- The moving half of a folding drone arm's hinge; it holds the arm tube.
- Datum: centre of the hinge's split face, x out along the arm, z up as on the front arm. The rear arm takes the same part upside down, so there the load bends it toward -z. Sizes in mm.
- Tube: carbon, 45 outside, 41 inside, starting at x = 8, with 4.1 cross holes top and bottom at x = 14.
- Fixed half: flat face at x = 0, which is the open stop. The face ends at y = -24; beyond that the fork is open between its lugs back to x = -12, as room for the knuckle. An 8 pin passes (5, -34, 0), its top leaning 8 degrees outward. The fork's bushes are 38 apart along the pin.
- Opposite the pin, a shell of 59.4 bore reaches out to x = 40.
- A hand-turned locking sleeve has an M56x3 internal thread from x = 46 outward when tight, and must slide on from the tube side.
- Cables pass through a 38 bore.
- Load: 134 N m of upward bending; up to 2.7 kN at each end of the pin.
- Outdoors, pesticide. 600 a year.

Most of this part is round about the arm, so it is turned from 6061-T6; the knuckle and its leaning pin hole are then milled.

The tube sits in a 45.2 mm bore from a shoulder at x = 8 to the end at x = 70. That gives 62 mm of bond with a 0.1 mm glue gap. Two M4 set screws at x = 14 enter the tube's cross holes, so the joint doesn't rely on glue alone.

The head is 56.4 mm across, 1.5 mm clear of the shell all round. Behind it a 51.6 mm neck leads to the M56x3 thread, from x = 44 to the end. At the neck, even the full 134 N m over 5,550 mm³ gives only 24 N/mm².

The knuckle is 37.8 mm long, 0.1 mm short of the bushes at each end, so it swings freely without rocking. The flat end face meets the fixed half as the stop.

The model, in FreeCAD:

```python
"""Hinge socket right."""

import FreeCAD as App
import Part
from FreeCAD import Vector

TUBE_D = 45
TUBE_START = 8
PIVOT_X = 5
PIVOT_Y = 34
PIVOT_LEAN = 8
PIN_D = 8
HINGE_BORE = 38
SOCKET_D, SOCKET_L, SOCKET_HEAD, SOCKET_BORE = 56.4, 70, 20, TUBE_D + 0.2
SOCKET_LUG_R, SOCKET_LUG_H, RIDGE_H, RIDGE_STEP = 9, 18.9, 44, 23.5
THREAD_D = 56
THREAD_START = 44
NECK_D = 51.6
DOWEL_X = 14
X = Vector(1, 0, 0)
Y = Vector(0, 1, 0)
PIVOT = App.Placement(Vector(PIVOT_X, PIVOT_Y, 0), App.Rotation(Y, PIVOT_LEAN))


def cylinder_x(d, start, end):
    return Part.makeCylinder(d / 2, end - start, Vector(start, 0, 0), X)


def cone_x(d0, d1, start, end):
    return Part.makeCone(d0 / 2, d1 / 2, end - start, Vector(start, 0, 0), X)


def pivot_cylinder(d, h):
    """A cylinder on the pivot axis, h to each side."""
    return Part.makeCylinder(d / 2, 2 * h, Vector(0, 0, -h)).transformed(PIVOT.toMatrix())


def make_hinge_socket_left():
    r, h = SOCKET_LUG_R, SOCKET_LUG_H

    lug = Part.makeBox(25, 12 + r, 2 * h, Vector(0, -12, -h))
    lug = lug.fuse(Part.makeBox(12, 12, 2 * h, Vector(-12, -12, -h))).removeSplitter()
    lug = lug.transformed(PIVOT.toMatrix())
    lug = lug.common(Part.makeBox(SOCKET_HEAD, 120, 120, Vector(0, -60, -60)))
    lug = lug.fuse(pivot_cylinder(2 * r, h)).removeSplitter()

    head = cylinder_x(SOCKET_D, 0, SOCKET_HEAD)
    ridge = Part.makeBox(SOCKET_HEAD, RIDGE_STEP, RIDGE_H, Vector(0, 0, -RIDGE_H / 2))
    neck = cylinder_x(NECK_D, SOCKET_HEAD, THREAD_START)
    thread = cylinder_x(THREAD_D, THREAD_START, SOCKET_L - 2.5)
    thread_end = cone_x(THREAD_D, THREAD_D - 5, SOCKET_L - 2.5, SOCKET_L)
    body = head.fuse(ridge).fuse(lug).fuse(neck).fuse(thread).fuse(thread_end).removeSplitter()

    cuts = [
        cylinder_x(HINGE_BORE, 0, TUBE_START),
        cylinder_x(SOCKET_BORE, TUBE_START, SOCKET_L - 0.5),
        cone_x(SOCKET_BORE, SOCKET_BORE + 1, SOCKET_L - 0.5, SOCKET_L),
        pivot_cylinder(PIN_D, 30),
        Part.makeCylinder(4 / 2, SOCKET_D + 2, Vector(DOWEL_X, 0, -SOCKET_D / 2 - 1)),
    ]
    for tool in cuts:
        body = body.cut(tool)
    return body.removeSplitter()


piece = make_hinge_socket_left()

result = piece.mirror(Vector(0, 0, 0), Y)
Part.show(result)
```
